The camera on a toy quadcopter needs a bright trim ring around its lens window, to hide the joint between window and housing. Taking the bottom of the housing's recess as datum, the recess is 11.7 mm across and about 0.5 mm deep at its edge, and the housing's outer rim stands 1.6 mm above the datum. The window sits on the same floor; it is 8.7 mm across and 1.0 mm thick at its edge. Ring and window are both glued to the housing. The ring carries no load beyond fingers and light knocks, and must not shade the picture. 100,000 a year are needed.

Bright metal looks are wanted at almost no weight, so this is a plated ABS moulding; ABS takes chrome well. The ring is 11.5 mm outside and 8.8 mm inside, which leaves 0.1 mm a side in the recess and 0.05 mm around the window. These are sizes over the plating, which is about 0.03 mm thick and would else take more than half of the gap around the window. The bare moulding is therefore 11.44 mm outside, 8.86 mm inside and 1.04 mm high. The ring is plated on its runner, which holds it and carries the current, and is cut off afterwards. With gaps that small, the gate on the rim has to be cut flush; it lies in the lowest 0.4 mm of the rim, where the recess hides the bare spot.

It is 1.1 mm high. That covers the window's edge and still lies 0.5 mm below the housing's rim, which meets a wall first. Its top edges are rounded by 0.2 mm outside and 0.15 mm inside, so the plating does not build up on a sharp corner. A fine groove runs round the top face.

The part in CadQuery (millimetres):

```python
"""Lens bezel."""

import cadquery as cq

BEZEL_D = 11.5
GLASS_D = 8.7

r, bore = BEZEL_D / 2, GLASS_D / 2

# A profile in (r, z), turned about z.
bezel = (
    cq.Workplane("XZ")
    .moveTo(bore + 0.05, 0)
    .lineTo(r, 0)
    .lineTo(r, 1.1 - 0.2)
    .tangentArcPoint((r - 0.2, 1.1), relative=False)
    .lineTo(r - 0.55, 1.1)
    .lineTo(r - 0.7, 0.95)
    .lineTo(r - 0.85, 1.1)
    .lineTo(bore + 0.05 + 0.15, 1.1)
    .tangentArcPoint((bore + 0.05, 1.1 - 0.15), relative=False)
    .close()
    .revolve(360, (0, 0, 0), (0, 1, 0))
)

result = bezel
```
